In a carton gripper, a pneumatic cylinder slides a fork back and forth by 300 mm. This part stands on the fork's carriage plate and takes the cylinder's push and pull, 1,170 N at most. The rod's axis runs 68 mm above the plate's top face. On the rod sit two flanged bushes that meet end to end: shanks 22 mm in diameter, flanges 36 mm, and 10.4 mm between the flanges. The guides and the cylinder may lie up to 1 mm out of line, and the cylinder must not feel it. A fixed plate passes 108 mm above the carriage, and beams run 120 mm to either side of the rod. The yearly number is 400.

The lug must drive the fork along the rod but leave it free sideways. It is a 10 mm plate, which leaves 0.4 mm of play between the flanges. Rolled plate can be 0.3 mm over its size, though, and paint adds about 0.1 mm a face: together 0.5 mm, and the bushes would grip the lug. So the plate must measure 10.1 mm at most, and its faces stay bare round the hole, which keeps at least 0.3 mm of play. Its 25 mm hole gives the 22 mm shanks 1.5 mm of room all round, more than the 1 mm of misalignment. Even when pushed fully to one side, the flanges still overlap the hole's edge by 4 mm.

The push bends the plate about its thin side, most at the foot: 1,170 x 68 = 80 N m. The foot is therefore 90 mm wide, which keeps the stress at 53 MPa. Above it the sides narrow to 48 mm, as the moment falls toward the rod. The top ends 94 mm up, 14 mm below the fixed plate.

S235 is enough at that stress and welds well to the carriage. The piece is laser-cut flat from a sheet picked to measure 10.1 mm at most. A gap gauge checks each lug at the hole before welding, and one that is thicker is ground down there. The lug is painted after welding, with a circle of 45 mm round the hole masked on both faces and greased.

CAD program (FreeCAD, mm):

```python
"""Drive lug, drawn lying flat: x runs across the rod, y up from the carriage plate's top face, z along the rod."""

import FreeCAD as App
import Part
from FreeCAD import Vector

SPOOL_DISC_T = 14
SPOOL_L = 59
ADAPTER_T = 15
BEAM_H = 80
BEAM_TOP = -(SPOOL_DISC_T + SPOOL_L + ADAPTER_T)
BEAM_Z = BEAM_TOP - BEAM_H / 2
GUIDE_H = 30
CARRIAGE_Z = BEAM_TOP - BEAM_H - GUIDE_H
BLOCK_SEAT = 2
DRIVE_LUG_T = 10   # 10.1 at most at the hole; both faces stay free of paint in a circle of 45 round it

high = BEAM_Z - CARRIAGE_Z - BLOCK_SEAT

corners = [Vector(-45, 0, 0), Vector(45, 0, 0), Vector(24, high + 26, 0), Vector(-24, high + 26, 0)]
lug = Part.Face(Part.makePolygon(corners + corners[:1])).extrude(Vector(0, 0, DRIVE_LUG_T))

# the two upper corners
upper = [e for e in lug.Edges
         if e.CenterOfMass.y > high and abs(e.CenterOfMass.z - DRIVE_LUG_T / 2) < 1e-3]
lug = lug.makeFillet(12, upper)

hole = Part.makeCylinder(25 / 2, DRIVE_LUG_T + 2, Vector(0, high, -1))

result = lug.cut(hole)
Part.show(result)
```
